The saw's table tilts on two half-round trunnions. Design the bracket that holds them on the frame.

Zero: the tilt axis where the blade crosses it; x right, y back, z up.

- Trunnions: radius 58 mm, 28 mm wide, at y = -72 and 128. From each an M10 bolt hangs down at x = 0 to z = -103; a hand knob below pulls it tight and needs 16 mm of thread.
- Frame: machined deck at z = -106, x = -117 to 0, y = 23 to 99. M8 threads at x = -100, y = 40 and 82; 6 mm dowels at x = -82, y = 34 and 90.
- Blade guide: stands on the deck right of x = -31.
- Lower wheel's door and hood: in front of the deck they reach up to z = -99 between x = -70 and -35, and higher further left. The door opens forward.
- Blade loops are fitted from the right, so don't enclose the blade.
- A folding table stop pivots on an M6 shoulder screw on the left at y = 45, z = -87; an M4 screw holds a tilt pointer at the front, x = 0, z = -72.

Load: 250 N of work at the table's front edge, y = -175, plus 130 N of table. 3,000 a year.

The bracket has to reach past the blade without closing round it. A spine therefore runs front to back at x = -65 to -37, clear of the blade guide, and carries a cradle at each end that points right. Both cradles end at x = 14, so the right side stays open. The spine's underside, at z = -96, passes 3 mm above the door and hood.

With the work at the front edge, the front cradle carries 250 x 303 / 200 + 130 x 125 / 200 = 460 N. It overhangs the foot by 97 mm. In the spine, 28 mm wide and about 24 mm high, that bends with 460 x 97 / 2,600 = 17 MPa, which grey iron carries easily.

Sand-cast iron gives this heavy, branched shape in one piece. The cradles are 31 mm wide and both are cut to 58 mm radius in one set-up, because the trunnions would bind if the two axes differed. Their undersides are milled at z = -87 as seats for the knobs, which leaves the bolts 16 mm of thread.

The foot is 12 mm thick. Its two dowel holes place the tilt axis on the blade.

The model, in OpenSCAD:

```openscad
// Trunnion bracket.

$fn = 96;
eps = 0.01;

DRAFT = 1;
PITCH = [[4, 0.7], [6, 1]];
TAP_DRILL = [[4, 3.3], [6, 5]];
LOWER_Z = 846;
DECK = 157;
DECK_DOWEL_SLIP = 6.03;
TABLE_Z = 1109;
TRUNNION_YS = [-72, 128];
TRUNNION_R = 58;
CRADLE_BOTTOM = -87;
BRACKET_FOOT_TOP = -94;
BRACKET_BOLTS = [[-100, 40], [-100, 82]];
SPINE_XS = [-65, -37];
STOP_Y = 45;
STOP_HALF = 7;
BRACKET_DOWELS = [[-82, 34], [-82, 90]];
STOP_PIVOT_Z = BRACKET_FOOT_TOP + STOP_HALF;
POINTER_Z = -72;
POINTER_THREAD = 8.5;
CRADLE_HALF = 15.5;
CRADLE_XS = [-26, 14];
CRADLE_TOP = -50;
PIVOT_THREAD = 16;
BRACKET_SOLE = LOWER_Z + DECK - TABLE_Z;
BRACKET_FOOT_X = -115;
BRACKET_FOOT_YS = [25, 99];
SLOPE = tan(DRAFT);

function unit(v) = v / norm(v);

// Arc points that round the corner p between its neighbours a and b.
function fillet(a, p, b, r, n = 16) =
    let (u = unit(a - p), w = unit(b - p), half = acos(u * w) / 2,
         centre = p + unit(u + w) * r / sin(half),
         from = p + u * r / tan(half) - centre,
         to = p + w * r / tan(half) - centre)
    [for (i = [0:n]) centre + r * unit(from + (to - from) * i / n)];

// A block along x that narrows from start to end.
module drafted(y0, y1, z0, z1, start, end) {
    length = abs(end - start);
    inset = length * SLOPE;
    translate([start, 0, 0])
        mirror([end < start ? 1 : 0, 0, 0])
            polyhedron(
                points = [
                    [0, y0, z0], [0, y1, z0], [0, y1, z1], [0, y0, z1],
                    [length, y0 + inset, z0 + inset], [length, y1 - inset, z0 + inset],
                    [length, y1 - inset, z1 - inset], [length, y0 + inset, z1 - inset]
                ],
                faces = [
                    [0, 1, 2, 3], [4, 5, 1, 0], [7, 6, 5, 4],
                    [5, 6, 2, 1], [6, 7, 3, 2], [7, 4, 0, 3]
                ]
            );
}

// Extrudes an (x, z) profile across the cradle at y.
module across_cradle(y) {
    translate([0, y + CRADLE_HALF + eps, 0])
        rotate([90, 0, 0])
            linear_extrude(2 * (CRADLE_HALF + eps))
                children();
}

module bore(d, z0, z1, places) {
    for (place = places)
        translate([place[0], place[1], z0 - eps])
            cylinder(d = d, h = z1 - z0 + 2 * eps);
}

// A tapped hole down from z = 0, drilled two pitches deeper than its thread.
module blind_thread(d, depth) {
    translate([0, 0, -depth])
        cylinder(d = d, h = depth + 0.1);
    translate([0, 0, -depth - 2 * lookup(d, PITCH)])
        cylinder(d = lookup(d, TAP_DRILL), h = depth);
}

// Two cradles on a spine that passes left of the blade; parted on the spine's right side
module trunnion_bracket_casting() {
    back = SPINE_XS[0];
    parting = SPINE_XS[1];
    low = BRACKET_FOOT_TOP - 2;
    bottom = CRADLE_BOTTOM - 2;
    root = CRADLE_XS[0];
    tip = CRADLE_XS[1];

    for (y = TRUNNION_YS) {
        difference() {
            drafted(y - CRADLE_HALF, y + CRADLE_HALF, low, CRADLE_TOP, parting, tip);
            across_cradle(y)
                polygon(concat(
                    [[parting, low]],
                    fillet([parting, low], [root, bottom - 1], [tip, bottom], 10),
                    [[tip + eps, bottom], [tip + eps, low]]
                ));
        }
        difference() {
            drafted(y - CRADLE_HALF, y + CRADLE_HALF, -80, CRADLE_TOP, parting, back);
            across_cradle(y)
                polygon([[parting, CRADLE_TOP], [back - eps, CRADLE_TOP], [back - eps, -73]]);
        }
    }

    // spine
    drafted(TRUNNION_YS[0] - CRADLE_HALF, TRUNNION_YS[1] + CRADLE_HALF, low, -72, parting, back);

    // foot
    inset = (parting - BRACKET_FOOT_X) * SLOPE;
    translate([0, 0, BRACKET_SOLE])
        linear_extrude(BRACKET_FOOT_TOP - BRACKET_SOLE)
            polygon([
                [parting, BRACKET_FOOT_YS[0]],
                [parting, BRACKET_FOOT_YS[1]],
                [BRACKET_FOOT_X, BRACKET_FOOT_YS[1] - inset],
                [BRACKET_FOOT_X, BRACKET_FOOT_YS[0] + inset]
            ]);
}

difference() {
    trunnion_bracket_casting();

    for (y = TRUNNION_YS) {
        translate([CRADLE_XS[0], y - CRADLE_HALF - eps, BRACKET_SOLE])
            cube([CRADLE_XS[1] - CRADLE_XS[0] + eps, 2 * (CRADLE_HALF + eps), CRADLE_BOTTOM - BRACKET_SOLE]);
        across_cradle(y)
            circle(TRUNNION_R, $fn = 360);
        bore(10.2, CRADLE_BOTTOM, CRADLE_TOP, [[0, y]]);
    }

    bore(9, BRACKET_SOLE, BRACKET_FOOT_TOP, BRACKET_BOLTS);
    bore(DECK_DOWEL_SLIP, BRACKET_SOLE, BRACKET_FOOT_TOP, BRACKET_DOWELS);

    // stop pivot
    translate([SPINE_XS[0], STOP_Y, STOP_PIVOT_Z])
        rotate([0, -90, 0])
            blind_thread(6, PIVOT_THREAD);

    // pointer screw, square to the drafted front
    translate([0, TRUNNION_YS[0] - CRADLE_HALF - SPINE_XS[1] * SLOPE, POINTER_Z])
        rotate([90, 0, 0])
            rotate([0, DRAFT, 0])
                blind_thread(4, POINTER_THREAD);
}
```
